The tool axis of a robot is driven through a hollow reducer. This part is the gear on the reducer's input sleeve. Heights are upward from the sleeve's end face.

- Sleeve: 104 mm outside, with six M6 threads on an 88 circle.
- Pinion: 22 teeth, module 2, 20 degrees, 101 mm away, face from -2 to 20, 19 N m at peak, either way, at up to 3,000 rpm.
- A thin ball bearing, 60 x 78 x 10, from 26 to 36, steadies the top end in the housing; it is pressed on.
- A 50 mm cable tube passes through the middle at another speed and must not be touched.
- The chamber is 88 mm in radius, with its ceiling at 26.

It runs in grease. One per robot, 60 robots a year.

The centre distance gives 2 x 101 / 2 - 22 = 79 teeth, with a tip radius of 81 mm. The tooth force is 19 / 0.022 = 860 N, about 46 MPa at the root over the 22 mm face. Wear decides here, so it is 16MnCr5, hobbed and case-hardened, with the bearing hub ground.

A recess 104.1 mm wide and 2 mm deep drops over the sleeve and centres the gear. Six M6 screws clamp it. They pass 68 N m, which is 1.6 kN at their circle, by friction alone, so no key is needed. Their heads are sunk 7 mm into the top face, clear of the ceiling.

Above the teeth a narrow hub rises to 35. Its shoulder at 26 carries the thin bearing, and its 60.025 mm seat gives the press fit. The 52 mm bore leaves 1 mm all round the tube, and the hub's wall is still 4 mm thick.

The model, in CadQuery:

```python
"""Wrist gear. Heights here are from the wrist's pivot, upward: the sleeve's end face lies at z = -170."""

import math
import cadquery as cq

WRIST_CEILING = -144
MODULE4, TEETH4, GEAR4_Z = 2, (22, 79), (-172, -150)
SLEEVE4_D, SLEEVE4_Z, SLEEVE4_CIRCLE = 104, -170, 88
CLEAR = {6: 6.6}
SINK = {6: 11}


def polar(r, angle):
    return r * math.cos(math.radians(angle)), r * math.sin(math.radians(angle))


def span(ys):
    return ys[1] - ys[0]


def gear_outline(plane, module, teeth):
    """Involute teeth of 20 degrees, each thinned by 0.06 modules for backlash; one tooth points along +x."""
    pitch, alpha = module * teeth / 2, math.radians(20)
    base, tip, root = pitch * math.cos(alpha), pitch + module, pitch - 1.25 * module

    def half(r):
        a = math.acos(min(base / r, 1))
        return math.degrees((math.pi / 2 - 0.06) / teeth + math.tan(alpha) - alpha - math.tan(a) + a)

    middle = (root + tip) / 2
    wire = plane.moveTo(*polar(root, -half(root)))
    for k in range(teeth):
        at = 360 * k / teeth
        wire = (
            wire.threePointArc(polar(middle, at - half(middle)), polar(tip, at - half(tip)))
            .threePointArc(polar(tip, at), polar(tip, at + half(tip)))
            .threePointArc(polar(middle, at + half(middle)), polar(root, at + half(root)))
            .threePointArc(polar(root, at + 180 / teeth), polar(root, at + 360 / teeth - half(root)))
        )
    return wire.close()


SMALL_HUB = 60.025

module = MODULE4
teeth = TEETH4[1]
zs = GEAR4_Z
top = WRIST_CEILING + 9
bore = 52

bottom_plane = cq.Workplane("XY", origin=(0, 0, zs[0]))
top_plane = cq.Workplane("XY", origin=(0, 0, zs[1]))

hub = (
    top_plane.circle(SMALL_HUB / 2 + 3)
    .extrude(WRIST_CEILING - zs[1])
    .faces(">Z")
    .workplane()
    .circle(SMALL_HUB / 2)
    .extrude(top - WRIST_CEILING)
    .faces(">Z")
    .edges()
    .chamfer(1)
)

gear = (
    gear_outline(bottom_plane, module, teeth)
    .extrude(span(zs))
    .union(hub)
    .cut(bottom_plane.circle(bore / 2).extrude(top - zs[0]))
    .cut(bottom_plane.circle(SLEEVE4_D / 2 + 0.05).extrude(SLEEVE4_Z - zs[0]))
)

# sleeve screws
result = (
    gear.copyWorkplane(top_plane)
    .polarArray(SLEEVE4_CIRCLE / 2, 0, 360, 6)
    .cboreHole(CLEAR[6], SINK[6], 7, span(zs))
)
```
